Please design the housing of a robot's wrist gearbox. It is packed with grease and works in rain. The datum is the output axis z at the worm wheel's mid-plane.

- Wheel: 52.5 mm across, 16 wide.
- Shaft's tail bearing: 12 × 24 × 6, top face at z = −11, with a 0.5 shim under it.
- Cover: 57 mm spigot, seated at z = 17, five M3 at radius 32, 64 degrees apart, the middle one at +x.
- Angle sensor: on a face at z = −21, two M2.5 on 37 mm, along x.
- Worm: parallel to y at x = −33. Its bearings, 10 × 26 × 8, lie between 20 and 28 mm either side of the datum. The far one, at +y, is pressed in; the near one slides. Thrust reaches 2.5 kN either way; a load in the claw pushes the worm toward the motor.
- Forearm and motor: on a face at y = −40, four M4 at 40 × 26 mm round the worm. The motor's plug backs the near bearing.

60 a year.

Two crossed axes have to stay 33 mm apart under 2.5 kN, so both sets of seats belong in one solid piece. At 60 a year I mill it from a 6061-T6 billet in three set-ups; a casting would need a tool and the same boring afterwards.

The wheel's room is a 57 mm bore from the cover's side, down to a floor at z = −11. The tail bearing's seat is sunk 6.5 mm into that floor, which leaves room for the shim. A 72 mm round body gives the bore a 7.5 mm wall, wide enough for the cover's M3 threads.

The worm's bore enters only from the motor's face. It is 26.01 mm, so that the near bearing slides, and narrows to 25.99 for the last 8 mm, where the far one is pressed. Beyond that, a closed wall, 6.5 mm thick at its middle, takes the thrust toward +y and keeps the grease in. The thrust toward the motor goes through the near bearing to the motor's plug, and adds 625 N to each of the four M4, which is light for that size. The body is 34 mm thick, which leaves 4 mm on either side of this bore. A low boss at the back carries the sensor.

The model, in FreeCAD:

```python
"""Wrist housing."""

import math
import FreeCAD as App
import Part
from FreeCAD import Vector

PITCH = {2.5: 0.45, 3: 0.5, 4: 0.7}  # ISO 261, coarse
BEARINGS = {"6901": (12, 24, 6), "7000": (10, 26, 8)}  # ISO 15: bore, outside, width
LEAD_IN = 0.5  # chamfer at bores and shaft ends
K5 = 0.01  # one ring of each bearing is pressed, with so much interference
SLIDE = 0.01  # the other ring slides, with so much play
SPIGOT_PLAY = 0.1  # a spigot or hexagon is so much under its socket
SHIM = 0.5  # made up at assembly, in steps of 0.05, so that a pair of bearings has no end float


class SMALL:
    way = -1
    centres = 33
    floor = -11
    tail = "6901"
    r = 36
    mouth = 40
    half = 17
    room = 57
    boss = 46
    back = -21
    round = 4
    corner = 22
    screw = 3
    screw_r = 32
    screw_step = 64
    thrust = "7000"
    journal = 20
    flange_screw = 4
    flange_screws = (20, 13)
    sensor_screw = 2.5
    sensor_r = 18.5


g = SMALL
g.flange_half = g.flange_screws[0] + g.round
g.shim_z = g.journal + BEARINGS[g.thrust][2]


def polar(r, angle):
    return r * math.cos(math.radians(angle)), r * math.sin(math.radians(angle))


def pos(x, y, z):
    return App.Placement(Vector(x, y, z), App.Rotation())


def circle_of(pcd, count, z=0, start=0):
    return [pos(*polar(pcd / 2, start + 360 * k / count), z) for k in range(count)]


def spots(points, z=0):
    return [pos(x, y, z) for x, y in points]


def flipped(places):
    turn = App.Placement(Vector(0, 0, 0), App.Rotation(Vector(1, 0, 0), 180))
    return [place * turn for place in places]


def press_seat(size):
    return BEARINGS[size][1] - K5, BEARINGS[size][2]


def slide_seat(size):
    return BEARINGS[size][1] + SLIDE, BEARINGS[size][2]


def cut_at(body, places, tool):
    for place in places:
        body = body.cut(tool.transformed(place.toMatrix()))
    return body


def drill(body, places, d, depth, lead_in=0):
    """Holes that go down from each place."""
    body = cut_at(body, places, Part.makeCylinder(d / 2, depth, Vector(0, 0, -depth)))
    if lead_in:
        body = cut_at(body, places, Part.makeCone(d / 2, d / 2 + lead_in, lead_in, Vector(0, 0, -lead_in)))
    return body


def blind(body, places, d, depth, core):
    """Blind holes that are finished to depth, with the drilled core and its point below."""
    body = drill(body, places, d, depth)
    end = -depth - d / 2
    point = core / 2 * math.tan(math.radians(20))
    body = cut_at(body, places, Part.makeCylinder(core / 2, d / 2, Vector(0, 0, end)))
    return cut_at(body, places, Part.makeCone(0, core / 2, point, Vector(0, 0, end - point)))


def tap(body, places, d, depth):
    return blind(body, places, d, depth, d - PITCH[d])


def cover_screws(g, z):
    return spots([polar(g.screw_r, k * g.screw_step) for k in range(-2, 3)], z)


def worm_frame(g):
    """z runs along the worm toward the motor, x toward the wheel."""
    return App.Placement(Vector(-g.centres, 0, 0), App.Rotation(Vector(1, 0, 0), -90 * g.way))


def sensor_screws(g, z):
    return flipped(circle_of(2 * g.sensor_r, 2, z))


def flange_screws(g, z):
    """Round the worm's axis; they clamp a tube's flange and the motor's plug to the housing."""
    return spots([(x * g.flange_screws[0], y * g.flange_screws[1]) for x in (-1, 1) for y in (-1, 1)], z)


worm, wall, near = worm_frame(g), g.centres + g.flange_half, g.flange_half - g.centres
(tail_seat, tail_w), (thrust_seat, _) = slide_seat(g.tail), slide_seat(g.thrust)
blend = polar(g.r, math.degrees(math.atan2(g.mouth, near) - math.acos(g.r / math.hypot(g.mouth, near))))


def corner_point(x, y):
    return Vector(x, g.way * y, -g.half)


bend = g.corner * (1 - math.sqrt(0.5))
p1 = corner_point(*blend)
p2 = corner_point(0, -g.r)
p3 = corner_point(-wall + g.corner, -g.r)
p4 = corner_point(-wall, -g.r + g.corner)
p5 = corner_point(-wall, g.mouth)
p6 = corner_point(near, g.mouth)
profile = Part.Wire([
    Part.Arc(p1, corner_point(g.r, 0), p2).toShape(),
    Part.LineSegment(p2, p3).toShape(),
    Part.Arc(p3, corner_point(-wall + bend, -g.r + bend), p4).toShape(),
    Part.LineSegment(p4, p5).toShape(),
    Part.LineSegment(p5, p6).toShape(),
    Part.LineSegment(p6, p1).toShape(),
])
housing = Part.Face(profile).extrude(Vector(0, 0, 2 * g.half))

# the worm's barrel is rounded
barrel = Part.makeBox(2 * wall, 2 * wall, 2 * g.half, Vector(-wall, -wall, -g.half))
barrel = barrel.makeFillet(g.round, [e for e in barrel.Edges if e.BoundBox.YLength > wall])
housing = housing.common(barrel)

boss = Part.makeCylinder((g.boss - SPIGOT_PLAY) / 2, -g.half - g.back, Vector(0, 0, g.back))
boss = boss.makeChamfer(LEAD_IN, [e for e in boss.Edges if abs(e.CenterOfMass.z - g.back) < 0.01])
housing = housing.fuse(boss).removeSplitter()

housing = drill(housing, [pos(0, 0, g.half)], g.room, g.half - g.floor, LEAD_IN)
housing = drill(housing, [pos(0, 0, g.floor)], tail_seat, tail_w + SHIM, LEAD_IN)
housing = drill(housing, [pos(0, 0, g.floor)], round(tail_seat) - 4, g.half)
housing = drill(housing, [worm * pos(0, 0, g.mouth)], thrust_seat, g.mouth + g.journal, LEAD_IN)
housing = drill(housing, [worm * pos(0, 0, -g.journal)], *press_seat(g.thrust))
housing = drill(housing, [worm * pos(0, 0, -g.shim_z)], round(thrust_seat) - 6, 1.5)
housing = tap(housing, [worm * p for p in flange_screws(g, g.mouth)], g.flange_screw, 2 * g.flange_screw + 1)
housing = tap(housing, cover_screws(g, g.half), g.screw, 2.75 * g.screw)
housing = tap(housing, sensor_screws(g, g.back), g.sensor_screw, 7)

result = housing.removeSplitter()
Part.show(result)
```
